Each lift motor sits on a mount on top of a boom, an aluminium tube 45 mm outside with a 1 mm wall. Its speed controller lives inside the tube below and sheds about 30 W in hover. I need the piece inside the tube that anchors the mount and takes that heat.

Datum: the tube's axis and the motor's centre, y along the tube. Two M4 × 12 screws come down from the mount at y = ±51, heads bearing 26 mm above the axis. A 3.4 mm hole in the tube at y = 0 is free for a screw of your own. The motor's leads come through a 14 mm hole at y = 29. The controller is 28 × 70 × 16 mm.

Thrust is 130 N upwards, torque 4.2 N m. The piece must reach its place up to 0.6 m inside the tube, where no hand goes. 240 a year.

It has to hold threads and conduct heat, so it is milled from 6061-T6. The top is a 21.5 mm radius that matches the tube's bore, and the mount's screws clamp the tube's wall between mount and carrier. Thrust puts 65 N on each screw.

The underside is a flat 28 mm wide, 14 mm above the axis, where the controller is bonded. That leaves 7.5 mm of metal at the middle: full thread for the M4 screws, whose ends finish flush with the flat. Heat crosses it with under 1 °C of difference.

The length of 116 mm covers both screws. The controller lies between the screw at y = -51 and the 14 mm lead hole. An M3 thread at y = 0 holds the carrier before the mount goes on.

Each end face has two 3 mm holes, 8 mm deep and 14 mm apart. A two-pronged rod fits them, pushes the carrier along the tube and turns it until the threads meet their holes.

CAD program (FreeCAD, mm):

```python
"""Controller carrier. The motor mount's screws clamp the boom's wall against it, and it leads the speed controller's heat into wall and mount"""

import FreeCAD as App
import Part
from FreeCAD import Vector

BOOM_D = 45
BOOM_WALL = 1
BOOM_BORE = BOOM_D - 2 * BOOM_WALL
MOUNT_SCREW_Y = 51
MOTOR_LEAD_Y = 29
LEAD_HOLE_D = 14
CARRIER_W, CARRIER_L, CARRIER_Z, PRONG_X, PRONG_Z, PRONG_HOLE = 28, 116, 14, 7, 17, (3, 8)  # the prongs of a setting rod push and clock the carrier


def corners(width, length):
    return [(sx * width / 2, sy * length / 2) for sx in (1, -1) for sy in (1, -1)]


def post(place, d, low, high):
    return Part.makeCylinder(d / 2, high - low, Vector(0, 0, low)).transformed(place.toMatrix())


AFT, FORE = App.Rotation(Vector(1, 0, 0), -90), App.Rotation(Vector(1, 0, 0), 90)  # turn z aft or forward
PRONG_HOLES = [App.Placement(Vector(x, y, PRONG_Z), AFT if y > 0 else FORE) for x, y in corners(2 * PRONG_X, CARRIER_L)]

bore = Part.makeCylinder(BOOM_BORE / 2, CARRIER_L, Vector(0, -CARRIER_L / 2, 0), Vector(0, 1, 0))
carrier = bore.common(Part.makeBox(CARRIER_W, CARRIER_L, BOOM_D, Vector(-CARRIER_W / 2, -CARRIER_L / 2, CARRIER_Z)))

holes = []
for y, d in ((-MOUNT_SCREW_Y, 4), (0, 3), (MOTOR_LEAD_Y, LEAD_HOLE_D), (MOUNT_SCREW_Y, 4)):  # M4, M3, the leads' way, M4
    holes.append(Part.makeCylinder(d / 2, BOOM_D, Vector(0, y, 0)))
holes += [post(place, PRONG_HOLE[0], -PRONG_HOLE[1], 1) for place in PRONG_HOLES]
carrier = carrier.cut(holes)

result = carrier
Part.show(result)
```
